Two of these carry the movable rail of a board conveyor and slide it to the board's width. Zero is on the carrier's back face, midway between two parallel axes; x runs sideways, z up.

- At x = −27.5: a bronze lead-screw nut, body 28 mm, its 8 mm flange on the back face, four M5 at ±13.4 mm square.
- At x = +27.5: a ball bushing, body 32 mm and 34 mm long, its 8 mm flange on the back face, four M5 at ±15.2 mm square. All eight screws are 20 mm long.
- The rail stands against the front face, with M5 threads at x = ±17.5, z = 58.
- Load: 55 N of rail and board. At the end of travel the screw pushes 1.5 kN while the bushing meets a stop.
- Room: 85 mm above the axes, 45 mm below.
- Solvent mist; 240 a year.

Nut and bushing must stay parallel, so both bores belong in one piece, machined in one setting. I mill it from 6061-T6 and anodise it against the mist.

The hard case is the end stop: 1.5 kN on two axes 55 mm apart makes 83 N m. The plate is 20 mm thick, and 70 mm of its height remain beside the bushing's bore, a section modulus of 4,700 mm³, so it sees 18 MPa. The same 20 mm holds the flange screws over 12 mm and guides most of the bushing's body.

The body is 110 mm wide around the two bores. Above them only the two rail screws remain, so it narrows to 60 mm at the top. It ends 75 mm above the axes and 27 mm below, inside the room on both sides. The rail screws pass through 5.5 mm holes, which leaves play to set the rail level. Across the board's width the front face fixes it, so there it is set parallel by turning one carrier's lead screw against the other's.

The model, in FreeCAD:

```python
"""Rail carrier. Zero is on its back, between width screw and guide shaft."""

import FreeCAD as App
import Part
from FreeCAD import Vector

Y = Vector(0, 1, 0)


def grid(xs, ys, zs):
    """All points with these coordinates; a single number stands for itself."""
    xs, ys, zs = (v if isinstance(v, (list, tuple)) else [v] for v in (xs, ys, zs))
    return [Vector(x, y, z) for x in xs for y in ys for z in zs]


def pair(half, middle=0):
    return (middle - half, middle + half)


CLEAR = {3: 3.4, 4: 4.5, 5: 5.5, 6: 6.6, 8: 9, 10: 11}
LEAD_IN = 0.5
NUT_BODY = {16: 28, 12: 24}
TRACK_SCREW_Z = -27
SHAFT_Z = -85
STAND = 20
STAND_OFFSET = 27.5
STAND_SCREW_X = pair(17.5)
BUSHING_SCREWS = grid(pair(15.2), pair(15.2), 0)
BUSHING = (20, 32, 42)
WIDTH_NUT_SCREWS = grid(pair(13.4), pair(13.4), 0)


def drill(diameter, points, way, depth):
    """Holes into the face that looks along way."""
    return [Part.makeCylinder(diameter / 2, depth, p, way * -1) for p in points]


def seat(diameter, points, way, depth):
    """Fitting bores with a lead-in."""
    bores = []
    for p in points:
        lead_in = Part.makeCone(diameter / 2 + LEAD_IN, diameter / 2, LEAD_IN, p, way * -1)
        bore = Part.makeCylinder(diameter / 2, depth - LEAD_IN, p - way * LEAD_IN, way * -1)
        bores.append(lead_in.fuse(bore))
    return bores


corners = [(-55, -27), (55, -27), (55, 30), (30, 75), (-30, 75), (-55, 30)]
profile = Part.makePolygon([Vector(x, -STAND, z) for x, z in corners + corners[:1]])
carrier = Part.Face(profile).extrude(Y * STAND)

# Only the edges along y have their centre at half the thickness
lower = [e for e in carrier.Edges if abs(e.CenterOfMass.y + STAND / 2) < 0.01 and e.CenterOfMass.z < 0]
carrier = carrier.makeFillet(4, lower)
upper = [e for e in carrier.Edges if abs(e.CenterOfMass.y + STAND / 2) < 0.01 and e.CenterOfMass.z > 0]
carrier = carrier.makeFillet(6, upper)

holes = []
for side, bore, screws in ((-1, NUT_BODY[16], WIDTH_NUT_SCREWS), (1, BUSHING[1], BUSHING_SCREWS)):
    holes += seat(bore, grid(side * STAND_OFFSET, 0, 0), Y, STAND)
    holes += drill(5, [Vector(side * STAND_OFFSET + p.x, 0, p.y) for p in screws], Y, STAND)
holes += drill(CLEAR[5], grid(STAND_SCREW_X, 0, TRACK_SCREW_Z - SHAFT_Z), Y, STAND)

result = carrier.cut(holes)
Part.show(result)
```
